Two equal arms turn the pull of a hand lever into a push on a flat plate. Each tool has two, so 1,000 are needed a year. The datum is the pivot, a 3 mm pin; x points along the arm.

- A 3 mm dowel at (7, −0.4) ties the arm to the lever.
- The plate's top lies 5 mm below the pivot at rest. About 11° of swing must push it down 8 mm, with sliding contact.
- Each arm has 3.3 mm of width between the lever's side and a channel wall.
- A ceiling 6 mm above the pivot starts at x 6.5. The arm must come to rest against it when the lever is let go. From x 13 on, screw heads hang down to 4.3 mm above the pivot.
- Worst load: 95 N at the plate, on each arm.

With 3.3 mm of width, the arm is a flat 3 mm blank. Aluminium 6061-T6 would be strong enough in that, but its nose would gall on the plate, which is aluminium too. So the arm is steel. Stainless 304 doesn't rust in a tool that is wiped wet. It is laser-cut, and both holes are reamed in one jig so that the two arms of a pair press evenly.

A stroke of 8 mm in 11° asks for a length of 42 mm. The end is a round nose of 3 mm radius, centred 2 mm below the pivot, so it touches the plate at rest and rolls and slides on it without an edge.

The arm tapers from 9 mm high at the pivot to 6 mm at the nose. The weakest place is the dowel hole: 95 N × 35 mm on what is left of 8.5 mm of height gives just under 100 MPa.

A lug between x 8.5 and 11.5 rises to the ceiling and is the rest stop. It is kept short so that it ends before the first screw head.

CAD program (build123d, mm):

```python
"""Lever arm."""

import math
from build123d import *

DECK_Z = 82
DECK_T = 7
DECK_TOP = DECK_Z + DECK_T
CEILING_Z = 112
STROKE = 8
YOKE_T = 4
YOKE_Z = DECK_TOP + STROKE
PIVOT, PIVOT_D, PIVOT_HOLE = (-28.5, 106), 3, 3.05
HUB_R, NOSE_R, ARM_L, ARM_T, ARM_DOWEL, LUG = 4.5, 3, 42, 3, (7, -0.4), (8.5, 11.5)  # from the pivot
NOSE_DROP = PIVOT[1] - YOKE_Z - YOKE_T - NOSE_R
PIN_PRESS = 0.02  # under size, for an m6 dowel


def sin(a):
    return math.sin(math.radians(a))


def cos(a):
    return math.cos(math.radians(a))


def outline(corners):
    """A polygon; a third number rounds that corner."""
    with BuildSketch() as sketch:
        Polygon(*[c[:2] for c in corners], align=None)
        for x, y, r in (c for c in corners if len(c) > 2):
            fillet(sketch.vertices().sort_by_distance((x, y, 0))[0], r)
    face = sketch.sketch.face()
    return face if face.normal_at().Z > 0 else -face


def link(end, r0, r1):
    """Two circles, at the origin and at end, and the tangents between them."""
    way = math.degrees(math.atan2(end[1], end[0]))
    side = math.degrees(math.acos((r0 - r1) / math.hypot(*end)))
    near = [(r0 * cos(way + a), r0 * sin(way + a)) for a in (side, 180, -side)]
    far = [(end[0] + r1 * cos(way + a), end[1] + r1 * sin(way + a)) for a in (-side, 0, side)]
    with BuildSketch() as sketch:
        with BuildLine():
            ThreePointArc(*near)
            Line(near[2], far[0])
            ThreePointArc(*far)
            Line(far[2], near[0])
        make_face()
    return sketch.sketch


with BuildPart() as arm:
    with BuildSketch():
        add(link((ARM_L, -NOSE_DROP), HUB_R, NOSE_R))
        add(outline([(LUG[0], 0), (LUG[1], 0), (LUG[1], CEILING_Z - PIVOT[1], 0.5), (LUG[0], CEILING_Z - PIVOT[1], 0.5)]))  # the lug, which stops under the ceiling
    extrude(amount=ARM_T)
    Hole(PIVOT_HOLE / 2)
    with Locations(ARM_DOWEL):
        Hole((PIVOT_D - PIN_PRESS) / 2)

result = arm.part
```
